A wire tool basket hangs between two leg frames, with one hanger at each end. The user takes the basket off every time the table is folded, by hand, but the hanger must stay on the basket.

Take the wire axis at the basket's end as origin. That wire is 3.5 mm thick and runs across the table. The leg frame's cross tube runs parallel to it, 32 mm in diameter, with its axis 35 mm outward and 49 mm up. Two uprights stand on the tube, leaving 182 mm between them, centred on the basket. One hanger carries about 19 N, and has to keep the basket from tilting sideways. Expect splashes and wet hair. Quantity 40,000 a year.

One piece of 3 mm S235 wire can do it all: two hooks for the basket, two bows over the tube, and a bar that joins them. The hooks sit 83 mm either side of the middle, which keeps the basket level and clears the uprights by 6.5 mm.

Each bow has an inside radius of 16.5 mm, 0.5 more than the tube. It runs over the top and ends about 19 degrees past the line of pull, so the load seats it, yet it swings off once the basket is lifted. The joining bar lies beyond the tube, where a hand can take it.

The pull is split between two sides at 11.7 N each. At the bow the wire runs 18 mm off the line of pull, which makes 210 N mm, or 79 MPa.

The wire is bent with open hooks and powder coated. The hooks are then pinched round the basket's wire until their mouths are about 1 mm, so the 3.5 mm wire can't come out.

The part in OpenSCAD (millimetres):

```openscad
// Hanger.

$fn = 96;

LEG_X = 360;
ARCH_Z = 346;
ARCH_D = 32;
RIM_Z = 297;
RIM_L = 650;
RIM_D = 3.5;
HANGER_D = 3;
HANGER_Y = 83;
HANGER_R = 4.5;
HANGER_TIP = 12;
BOW_R = 18;
BOW_FALL = 55;
BOW_TAIL = 22;
EYE_PINCH = 27;

eps = 0.01;

// side view, [x, z]; origin on the rim's axis
arch = [LEG_X - RIM_L / 2, ARCH_Z - RIM_Z]; // eye and bow seat on the line of pull, from the rim to the arch
hook = arch / norm(arch) * (HANGER_R - (HANGER_D + RIM_D) / 2);
bow = arch - arch / norm(arch) * (BOW_R - (ARCH_D + HANGER_D) / 2);
pull = bow - hook;
rise = atan2(pull[1], pull[0]) + asin((BOW_R - HANGER_R) / norm(pull));

start = rise - 90 + EYE_PINCH;
tip = HANGER_TIP - EYE_PINCH * PI / 180 * HANGER_R;
leg = sqrt(pow(norm(pull), 2) - pow(BOW_R - HANGER_R, 2));

// Wire bent about z, from +x towards +y
module bend(r, angle) {
    rotate_extrude(angle = angle)
        translate([r, 0])
            circle(d = HANGER_D);
}

// Straight wire towards -y, let into its neighbours at both ends
module rod(length) {
    translate([0, eps, 0])
        rotate([90, 0, 0])
            cylinder(d = HANGER_D, h = length + 2 * eps);
}

// From an eye round the rim, over the arch and across to the middle
module side() {
    translate([0, -HANGER_Y, 0])
        rotate([90, 0, 0]) {
            // tip
            translate(hook)
                rotate(start)
                    translate([HANGER_R, -eps, 0])
                        rotate([-90, 0, 0])
                            cylinder(d = HANGER_D, h = tip + eps);

            // eye, and the leg up to the bow
            translate(hook)
                rotate(rise + 90) {
                    bend(HANGER_R, 180 + EYE_PINCH);
                    translate([HANGER_R, 0, 0])
                        rod(leg);
                }

            // over the arch, down the tail and across
            translate(bow)
                rotate(90 - BOW_FALL) {
                    bend(BOW_R, rise + BOW_FALL);
                    translate([BOW_R, 0, 0]) {
                        rod(BOW_TAIL - HANGER_R);
                        translate([0, HANGER_R - BOW_TAIL, -HANGER_R])
                            rotate([0, -90, 180])
                                bend(HANGER_R, 90);
                        translate([0, -BOW_TAIL, -HANGER_Y - eps])
                            cylinder(d = HANGER_D, h = HANGER_Y - HANGER_R + 2 * eps);
                    }
                }
        }
}

union() {
    side();
    mirror([0, 1, 0])
        side();
}
```
